The far end of a slicer's tubular handle, 14 mm outside and 12 mm inside, has to be closed so that no washing water gets in. The tube is stainless 304 with a square-cut end, and the closure must stay on for good. This closure lies in the user's palm, so nothing sharp may be felt; it carries no load beyond knocks. There are about 25 mm free beyond the tube's end. Make it for 50,000 handles a year.

Closing a tube takes no more than a disc. It lies on the tube's end instead of inside it: the seam then runs round the outer rim, where a weld can reach it and be polished flush.

The disc is 14 mm across, the same as the tube, and 1 mm thick, the same as the tube's wall, so both sides of the seam heat alike. The outer edge is rounded to 0.4 mm for the palm.

Stainless 304 matches the tube, which keeps the weld simple and as resistant to rust as the rest. The disc is blanked from strip, the cheapest way to make a flat round piece in this number.

The model, in FreeCAD:

```python
"""Handle cap. Lies on the tube's end, welded and polished flush"""

import FreeCAD as App
import Part
from FreeCAD import Vector

HANDLE_D = 14
EDGE = 0.4
CAP_T = 1

cap = Part.makeCylinder(HANDLE_D / 2, CAP_T)
top_edges = [
    e for e in cap.Edges
    if abs(e.BoundBox.ZMin - CAP_T) < 1e-3 and abs(e.BoundBox.ZMax - CAP_T) < 1e-3
]
result = cap.makeFillet(EDGE, top_edges)

Part.show(result)
```
